A robotic lawn mower needs a visible panel over the upper left side of its body shell. The panel also carries a sideways camera. Coordinates in mm: x forward from the rear axle, y left from the middle, z up from the ground.

- Shell beneath: flank y = 216.5 - 0.05(x - 139) - 0.135(z - 141); top z = 267.3 - 0.15(x - 69) - 0.38(y - 105). It is open behind the camera, x 202 to 276 and z 158 to 200, and under the panel's top, within x 118 to 290 and y 108 to 160.
- Four 2.9 mm screws from inside, seats at (137, 201.4, 198), (160, 205.1, 162), (284, 199.1, 161), (299, 194.9, 186).
- Camera glass: front at y 201, corners (x, z) 231, 197; 255, 193.5; 254, 179; 232, 183. Its two screw seats: y 192.5, z 183, x 221 and 265. Keep its wide view free.
- Trim band above: edge from (90, 102) to (420, 83) in plan.
- Rear tyre reaches x 102 and z 222; front tyre reaches back to x 322 and up to z 181.
- Sun, rain, branches; 30,000 a year.

The panel lives in the sun and is seen, so I mould it in ASA, coloured through. It follows the shell as two flat facets with a 14 mm rounded crease. The wall is 2.4 mm and lies 0.1 mm off the shell, which backs most of it against branches.

The mould opens sideways, so the bosses, the camera opening and the hem all point along y and need no slides. Four 6.4 mm bosses reach in to the shell's seats, and the screws come from inside, so none shows. Two more hold the camera.

The glass lies well behind the flank. A dish therefore widens from it out to the panel's face, so that the panel does not cut into the view. A shallow field surrounds the dish. At its lower front corner it thins the wall to 1.4 mm, and the shell is open behind that corner, so this is the panel's weakest spot against branches. The wall must grow by 1 mm on the inside there, within the shell's opening, to be 2.4 mm again.

The hem is at z 140 between the wheels. It climbs to z 223 over the rear tyre, just above its full bump, and rises in front to pass the steered tyre. Along the trim I leave 0.4 mm.

CAD program (build123d, mm):

```python
"""Side cover left."""

import math
from functools import cache
from build123d import *

def both(half):
    return half + [(p[0], -p[1], *p[2:]) for p in half[::-1] if p[1]]


PILOT = {2.9: 2.3, 3.5: 2.8, 4.2: 3.35}
BOSS = {2.9: 6.4, 3.5: 7.4, 4.2: 8.8}
DRAFT = 1
CORE_DRAFT = 0.6
TRIM_FOOT = both([(-68, 0, 300), (-63, 66, 40), (45, 105, 220), (420, 83, 0)])
FACET, FACET_FALL = (69, 105, 270), (0.15, 0.38)  # a point of the side cover's top, and its fall along x and y
FLANK, FLANK_LEAN, CREASE_R, COVER_T = (139, 219, 141), (0.05, 0.135), 14, 2.4  # a point of its side, and its lean along x and z
COVER_PLAN = [(68, 100, 0), (126, 235, 0), (305, 235, 0), (367, 86, 0)]
COVER_HEM = [(30, 300, 0), (30, 224, 0), (111, 223, 0), (137, 138, 14), (295, 138, 14), (319, 195, 18), (380, 214, 0), (380, 300, 0)]
COVER_SCREWS = [(137, 198), (160, 162), (284, 161), (299, 186)]
SIDE_LENS = (243, 188)
SIDE_GLASS_Y = 201
SIDE_CAMERA_SCREWS = [(SIDE_LENS[0] + u, SIDE_LENS[1] - 5) for u in (22, -22)]
SIDE_GLASS = [(231, 197, 3), (255, 193.5, 3), (254, 179, 3), (232, 183, 3)]


def contour(points, inset=0.0, z=0.0):
    """The closed outline through the corners, moved inward by inset."""
    if sum(a[0] * b[1] - b[0] * a[1] for a, b in zip(points, points[1:] + points[:1])) < 0:
        points = points[::-1]
    spots, corners = [Vector(p[0], p[1], z) for p in points], []
    for k, p in enumerate(spots):
        a, b = (p - spots[k - 1]).normalized(), (spots[(k + 1) % len(spots)] - p).normalized()
        turn = math.atan2(a.cross(b).Z, a.dot(b))
        p += Vector(-a.Y - b.Y, a.X + b.X) * (inset / (1 + a.dot(b)))
        if len(points[k]) < 3 or not points[k][2]:
            corners.append([p])
            continue
        r = max(points[k][2] - math.copysign(1, turn) * inset, 0.3)
        run = r * math.tan(abs(turn) / 2)
        corners.append([p - a * run, p + (b - a).normalized() * (r / math.cos(turn / 2) - r), p + b * run])
    edges = []
    for here, there in zip(corners, corners[1:] + corners[:1]):
        edges += [Edge.make_three_point_arc(*here)] if len(here) > 1 else []
        edges.append(Edge.make_line(here[-1], there[0]))
    return edges


def skinned(*levels):
    """The solid between outlines of the same corners: planes between lines, cones between arcs."""
    faces = [Face(Wire(levels[0])), Face(Wire(levels[-1]))]
    for low, high in zip(levels, levels[1:]):
        for a, b in zip(low, high):
            if a.geom_type == GeomType.LINE and (a % 0).cross(b % 0).length < 1e-9:
                faces.append(Face(Wire.make_polygon([a @ 0, a @ 1, b @ 1, b @ 0])))
            elif (a.geom_type == GeomType.CIRCLE and (a.arc_center - b.arc_center).cross(a.normal()).length < 1e-6
                  and (a % 0 - b % 0).length + (a % 1 - b % 1).length < 1e-6):
                faces.append(Face.revolve(Edge.make_line(a @ 0, b @ 0), math.degrees(a.length / a.radius), Axis(a.arc_center, a.normal())))
            else:
                faces.append(Face.make_surface_from_curves(a, b))
    return Solid(Shell(faces))


def slope(degrees):
    return math.tan(math.radians(degrees))


def drafted(points, z0, z1, draft=DRAFT, inset=0.0, size_at=None):
    """The outline extruded from z0 to z1, narrowing by the draft on the way; it has its size at z0, or at size_at."""
    start, way = z0 if size_at is None else size_at, math.copysign(slope(draft), (z1 - z0) * draft)
    return skinned(*[contour(points, inset + (z - start) * way, z) for z in (z0, z1)])


def along_y(points, y0, y1, draft=0, inset=0.0):
    """Likewise for an outline (x, z)."""
    return drafted(points, -y0, -y1, draft, inset).transform_shape(Plane.XZ.reverse_transform)


def rod(start, end, d, draft=0.0):
    """A cylinder, or with draft a cone that narrows toward its end."""
    way = Vector(end) - Vector(start)
    on = Plane(start, z_dir=way)
    return Solid.make_cone(d / 2, d / 2 - way.length * slope(draft), way.length, on) if draft else Solid.make_cylinder(d / 2, way.length, on)


def handed(shape, side):
    return shape if side > 0 else shape.mirror(Plane.XZ)


def cut(*shapes):
    add([s for shape in shapes for s in (shape if isinstance(shape, list) else [shape])], mode=Mode.SUBTRACT)


def trim(shape):
    add(shape, mode=Mode.INTERSECT)


def facet_z(x, y):
    return FACET[2] - FACET_FALL[0] * (x - FACET[0]) - FACET_FALL[1] * (abs(y) - FACET[1])


def flank_y(x, z):
    return FLANK[1] - FLANK_LEAN[0] * (x - FLANK[0]) - FLANK_LEAN[1] * (z - FLANK[2])


def crease(x):
    z = facet_z(x, flank_y(x, 0)) / (1 - FACET_FALL[1] * FLANK_LEAN[1])
    return Vector(x, flank_y(x, z), z)


@cache
def wing(wall):
    """All that lies more than wall beneath the left side cover's two facets, and on past the middle."""
    a, b = crease(-140), crease(460)
    section = [(-300, facet_z(a.X, 0) + 300 * FACET_FALL[1]), (a.Y, a.Z, CREASE_R), (flank_y(a.X, 20), 20), (-300, 20)]
    return Solid.extrude(Plane.YZ * Face(Wire(contour(section, wall, a.X))), b - a)


def cover_seat(x, z):
    """Where a side cover's boss ends, in its pocket of the shell."""
    return flank_y(x, z) - 10


def scoop(wall):
    """The dish in the side cover that lets the camera look out."""
    mouth = [(225, 201, 5), (260, 197, 5), (258, 170, 5), (218, 173, 5)]
    return skinned(contour(SIDE_GLASS, -1 - wall / 2, wall - SIDE_GLASS_Y), contour(mouth, -wall / 2, wall - 212)).transform_shape(Plane.XZ.reverse_transform)


def flank_hollow():
    """The shallow field round the dish, deepest at its lower front corner."""
    x, z = 269, 164
    floor = Plane((x, flank_y(x, z) - 1.1, z), x_dir=(1, -FLANK_LEAN[0] - 0.012, 0), z_dir=(-FLANK_LEAN[0] - 0.012, -1, 0.03 - FLANK_LEAN[1]))
    return drafted([(-100, 4), (0, 0, 8), (12, 44), (-100, 44)], 0, -2, -60).transform_shape(floor.reverse_transform)


side = 1

bosses = [(x, cover_seat(x, z), z) for x, z in COVER_SCREWS] + [(x, SIDE_GLASS_Y - 8.5, z) for x, z in SIDE_CAMERA_SCREWS]
with BuildPart() as room:
    add(wing(COVER_T))
    cut(scoop(COVER_T), [rod(p, (p[0], 230, p[2]), BOSS[2.9], -0.6) for p in bosses])
with BuildPart() as cover:
    add(wing(0))
    trim(drafted(COVER_PLAN, 100, 290, 0))
    trim(along_y(COVER_HEM, 60, 250, 0.6))
    cut(drafted(TRIM_FOOT, 200, 290, 0, -0.4), scoop(0), flank_hollow())
    cut(room.part)
    cut(along_y(SIDE_GLASS, 205, 190, DRAFT, -0.3), [rod(p, (p[0], p[1] + 8.5, p[2]), PILOT[2.9], CORE_DRAFT) for p in bosses])

result = handed(cover.part, side)
```
